A power cable runs through each hollow folding arm of our drone and plugs in just beyond the arm's inner end. I need something in that end that holds the cable, so that folding doesn't tug at the plug, and stops water that has run down the arm.

The arm's bore is an octagon, 26 mm wide and 36 mm high, with flats 18.5 and 10.2 mm long. In the middle of each of the four main flats a land 6 mm wide stands 1.3 mm inward. Its sides slope, over 1.5 mm on the long flats and right out to the corners on the short ones, and all corners are rounded to 1 mm. The first cross screw is 19 mm from the end. The cable is a braided bundle of two 12 AWG silicone power wires and two 26 AWG signal wires, about 10 mm across. It is threaded first, and the piece is slid along it into place by hand, before the cable gets its plugs at this end. Six arms a drone, 30,000 pieces a year.

Holding and sealing both come from squeeze, so this is a rubber plug; EPDM stands up to water and weather. Its outline follows the bore, lands included, and is 0.4 mm larger all round. That closes the corners, where a round grommet would leave gaps in an octagon.

The hole is 9.6 mm, slightly under the cable, so that the rubber grips it. A thickness of 5 mm gives it some length to grip with, yet it still slides in by hand and stays well short of the first screw. With one outline through its whole thickness it can be cut from sheet on a steel-rule die, and 30,000 a year need no rubber mould.

The bush alone doesn't stop the water. Two power wires of about 4.5 mm and two thin ones fill only about half of the hole's 72 mm², so water gets through the braid and between them, and the rubber grips little more than the outer sides of the two thick wires. So I ask the cable's designer to have it filled with two-part neutral-cure silicone before it is threaded, through the braid and between the wires, and moulded round to 10 mm over the 15 mm where the bush will sit. The one-part kind needs moisture from the air and would stay soft in the mould for days. The hole is 0.4 mm smaller than this round length, so the rubber closes on it all the way round, and the filling reaches 5 mm past the bush at each end.

The model, in FreeCAD:

```python
"""Root bush. It takes the lead's pull off the plug when the arm folds, and keeps water that gets in at the hinge out of the body."""

import FreeCAD as App
import Part
from FreeCAD import Vector

ARM_SECTION = [(15, 10), (6, 20)]
ARM_WALL, ARM_LAND = 2, (6, 3.3)  # wall; width and thickness of four lands for the screws
LEAD_GRIP = 9.6  # on the lead, which is filled with silicone and moulded round to 10 here
BUSH_T = 5
BUSH_SQUEEZE = 0.4


def both_sides(half):
    """A closed outline from its right half, which runs upward."""
    return [*half, *((-x, y) for x, y in reversed(half) if x)]


def four_sides(quarter):
    """A closed outline, or a pattern, from its first quadrant."""
    return both_sides([*((x, -y) for x, y in reversed(quarter) if y), *quarter])


def inset(points, by):
    """An anticlockwise outline with every side moved inward."""
    corners = [Vector(x, y, 0) for x, y in points]
    normals = [Vector(a.y - b.y, b.x - a.x, 0).normalize() for a, b in zip(corners, corners[1:] + corners[:1])]
    moved = [p + (normals[k - 1] + normals[k]) * (by / (1 + normals[k - 1].dot(normals[k]))) for k, p in enumerate(corners)]
    return [(p.x, p.y) for p in moved]


def arm_hollow():
    """The inside of the inner arm, with a land for the screws in the middle of each flat."""
    ((wide, _), (_, high)), (width, thick) = ARM_SECTION, ARM_LAND
    flank, roof = (p for p in inset(four_sides(ARM_SECTION), ARM_WALL) if min(p) > 0)
    return four_sides([(wide - thick, width / 2), (flank[0], width / 2 + 1.5), flank, roof, (width / 2, high - thick)])


points = [Vector(x, y, 0) for x, y in inset(arm_hollow(), -BUSH_SQUEEZE)]
bush = Part.Face(Part.makePolygon(points + points[:1])).extrude(Vector(0, 0, BUSH_T))
bush = bush.makeFillet(1, [e for e in bush.Edges if e.BoundBox.ZLength > BUSH_T / 2])
bush = bush.cut(Part.makeCylinder(LEAD_GRIP / 2, BUSH_T))

result = bush
Part.show(result)
```
